This is the fixed half of the joint at which a drone's arm folds sideways. Datum: centre of the joint on the arm's axis; x outward, y anticlockwise seen from above, z up.

- Inner arm: carbon tube, 30 mm outside, 1.5 mm wall, ending at x = -12. An upright M3 bolt at x = -36 sets its angle.
- Moving half: a tongue 24.9 mm high, centred on the axis. It swings 90° on an upright 4 mm pin at (0, 15), with a knuckle of 5 mm radius. Its shoulder, the end of a 34 mm round socket, stops flat at x = 8.
- Latch: it pulls on a second upright 4 mm pin at (3, -14). Both pins have 34 mm shoulders.
- Wires: an 8.6 mm loom passes at y = 5.5. Its 16 by 8.2 mm plug must go through too.

Thrust bends the joint upward with 31 N m, and a side knock puts 1 kN on the latch pin. The tube must come out for repair. Dust and dew; 800 a year.

The thrust moment has to cross from one half to the other through the hinge pin and the stop faces, so I set two cheeks as far apart as the pins' 34 mm shoulders allow. A 25 mm gap leaves cheeks 4.5 mm thick. The moment becomes 31 N m / 29.5 mm = 1.05 kN on a cheek, or 58 MPa under a 4 mm pin. I choose 7075-T6, milled and then anodised so that the carbon does not touch bare metal.

The cheeks end at x = 8 as the flight stop. The wall behind the gap stands at x = -5.05, just clear of the knuckle. Its window is 9 by 19 mm, which passes the plug, and has 2 mm rounded edges for the loom.

The tube sits 39 mm deep in a 30.1 mm bore. A 1.5 mm slit runs along 33 mm of it, so one M3 pinch screw can close most of the barrel. The cross hole is reamed to 3.03 mm to fix the tube's angle.

CAD program (OpenSCAD, mm):

```openscad
// Fold fork.

$fn = 96;
eps = 0.01;

M3_CLEAR = 3.4;
CORNER = 1.7;  // inside corners left by a 1/8 inch cutter
LEAD_IN = 0.5;
TUBE_BORE = 30.1;
CROSS_HOLE = 3.03;  // reamed through socket and tube for a fitted M3 bolt: an arm's four set its motor upright within half a degree
SOCKET_D = 34;
SOCKET_BAND_D = 35;
// pinch lug: reach, length, and thickness each way from the slit's middle
LUG_OUT = 25;
LUG_LONG = 8;
LUG_HEAD = 4;
LUG_THREAD = 6;
PINCH_AT = 21;
SLIT_SAW = 40;
SLIT_ROOT = 13.5;
SOCKET_SLIT = 1.5;
FOLD_SLIT_RUN = 25;
BLOCK_L = 16;
BLOCK_W = 40;
BLOCK_H = 34;
BLOCK_EDGE = 3;
FORK_MOUTH = -51;
SOCKET_DEPTH = 39;
FORK_BOLT_AT = -36;
FORK_GAP = 25;
FOLD_PLAY = 0.1;
HINGE_Y = 15;
HINGE_RUN = 4.03;
KNUCKLE_R = 5;
FORK_FLOOR = -KNUCKLE_R - FOLD_PLAY / 2;
STRIKER_X = 3;
STRIKER_Y = -14;
// way for the loom, which passes an XT60 plug
WINDOW_W = 9;
WINDOW_H = 19;
WINDOW_CORNER = 2.2;
WINDOW_EDGE = 2;
WINDOW_Y = HINGE_Y - KNUCKLE_R - WINDOW_W / 2;

module rounded_rectangle(w, h, r) {
    offset(r = r) square([w - 2 * r, h - 2 * r], center = true);
}

module socket_end() {
    offset(r = -CORNER) offset(delta = CORNER) {
        circle(d = SOCKET_BAND_D);
        translate([LUG_OUT * 3 / 4, (LUG_HEAD - LUG_THREAD) / 2])
            rounded_rectangle(LUG_OUT / 2, LUG_HEAD + LUG_THREAD, CORNER);
    }
}

// A round socket with a band and a pinch lug at its mouth, not yet bored.
module tube_socket(length) {
    linear_extrude(LUG_LONG) socket_end();
    cylinder(d = SOCKET_D, h = length);
}

// What is cut from a socket: the bore with its lead-in, the slit, and the pinch screw's holes.
module socket_hollow(depth, slit_run) {
    translate([0, 0, -eps]) {
        cylinder(d = TUBE_BORE, h = depth + eps);
        cylinder(r1 = TUBE_BORE / 2 + LEAD_IN + eps, r2 = TUBE_BORE / 2, h = LEAD_IN + eps);
    }
    rotate([90, 0, 0])
        linear_extrude(SOCKET_SLIT, center = true)
            hull()
                for (run = [-slit_run, slit_run])
                    translate([SLIT_ROOT + SLIT_SAW / 2, run])
                        circle(d = SLIT_SAW, $fn = 192);
    translate([PINCH_AT, LUG_HEAD + eps, LUG_LONG / 2])
        rotate([90, 0, 0]) {
            cylinder(d = M3_CLEAR, h = LUG_HEAD + eps);
            cylinder(d = 3, h = LUG_HEAD + LUG_THREAD + 2 * eps);
        }
}

// A thin slice of the window at x, wider by grow on every side.
module window_slice(x, grow) {
    translate([x, WINDOW_Y, 0])
        rotate([90, 0, 90])
            linear_extrude(eps, center = true)
                rounded_rectangle(WINDOW_W + 2 * grow, WINDOW_H + 2 * grow, WINDOW_CORNER + grow, $fn = 48);
}

// What is cut for the loom between two faces: the window, with both its edges rounded.
module window_hollow(start, end) {
    step = 7.5;
    slices = concat(
        [for (a = [0:step:90]) [start + WINDOW_EDGE * (1 - cos(a)), WINDOW_EDGE * (1 - sin(a))]],
        [for (a = [90:-step:0]) [end - WINDOW_EDGE * (1 - cos(a)), WINDOW_EDGE * (1 - sin(a))]]
    );
    for (i = [0:len(slices) - 2])
        hull() {
            window_slice(slices[i][0], slices[i][1]);
            window_slice(slices[i + 1][0], slices[i + 1][1]);
        }
}

module fork_block() {
    intersection() {
        linear_extrude(BLOCK_H + 2 * eps, center = true)
            translate([-BLOCK_L / 2, 0])
                rounded_rectangle(2 * BLOCK_L, BLOCK_W, BLOCK_EDGE);
        translate([-BLOCK_L / 2, 0, 0])
            rotate([90, 0, 90])
                linear_extrude(2 * BLOCK_L)
                    rounded_rectangle(BLOCK_W, BLOCK_H, 1);
    }
}

module at_mouth() {
    translate([FORK_MOUTH, 0, 0]) rotate([90, 0, 90]) children();
}

difference() {
    union() {
        fork_block();
        at_mouth() tube_socket(-FORK_MOUTH - BLOCK_L / 2);
    }
    translate([FORK_FLOOR, -BLOCK_W / 2 - eps, -FORK_GAP / 2])
        cube([BLOCK_L, BLOCK_W + 2 * eps, FORK_GAP]);
    at_mouth() socket_hollow(SOCKET_DEPTH, FOLD_SLIT_RUN);
    window_hollow(FORK_MOUTH + SOCKET_DEPTH, FORK_FLOOR);
    for (hole = [[0, HINGE_Y, HINGE_RUN], [STRIKER_X, STRIKER_Y, HINGE_RUN], [FORK_BOLT_AT, 0, CROSS_HOLE]])
        translate([hole[0], hole[1], -BLOCK_H])
            cylinder(d = hole[2], h = 2 * BLOCK_H);
}
```
